- The outer ring of an outrunner motor's rotor. It holds the magnets and closes their magnetic circuit.
- Heights run from the motor's mounting face.
- Fourteen magnets, 0.58 g each and about 4.5 mm wide, stand from z = 8 to 20. Their outer faces lie on 25.94 mm diameter, and the field in the air gap is about 0.9 T.
- Above, the rotor's cap enters with a 26.05 mm spigot and stops the ring at z = 22.4.
- Below, a fixed disc 27.6 mm across ends at z = 4.5.
- The finished rotor is balanced by a dab of putty, 2 mm high, inside the ring and clear of the magnets.
- Speed: up to 11,600 rpm unloaded, at the 12.6 V of a freshly charged pack.
- Outdoors, in damp air; 40,000 a year.

Flux, not spin, sets this ring's wall. At 11,600 rpm each magnet presses outward with about 10.5 N, so their hoop tension is 14 x 10.5 / (2π) = 23 N, roughly 1.4 MPa. But half of each magnet's flux runs round the wall: 0.9 T x 2.25 mm / 1 mm gives about 2 T, which is saturation for mild steel. A thicker wall would carry more and make the rotor heavier. I accept 1 mm, and the torque has to be tested.

S235 is magnetic, cheap and sold as tube, so the ring is turned in one chucking and then coated against rust, with its bore masked: 0.03 mm of paint there would fill the glue's gap and raise the press on the spigot from 0.05 to 0.11 mm. Once the magnets and the cap are in, the bare steel left in the bore gets a thin brushed coat of epoxy.

The bore is 26 mm, which leaves 0.03 mm for glue behind the magnets and 0.05 mm of press on the cap's spigot. A 0.3 mm chamfer at the upper bore leads the spigot in. The ring runs down to z = 5.2. That clears the fixed disc by 0.7 mm and leaves a 2.8 mm skirt under the magnets for the putty.

The part in CadQuery (millimetres):

```python
"""Bell ring."""

import cadquery as cq

BELL_D, RING_ID, RING_Z = 28, 26, (5.2, 22.4)
LEAD_IN = 0.3


def spun(*points):
    """A round piece, from the (radius, height) points of its half section."""
    return cq.Workplane("XZ").polyline(points).close().revolve(360, (0, 0, 0), (0, 1, 0))


inner, outer, c = RING_ID / 2, BELL_D / 2, LEAD_IN
ring = spun(
    (inner, RING_Z[0]),
    (outer - c, RING_Z[0]),
    (outer, RING_Z[0] + c),
    (outer, RING_Z[1] - c),
    (outer - c, RING_Z[1]),
    (inner + c, RING_Z[1]),
    (inner, RING_Z[1] - c),
)

result = ring
```
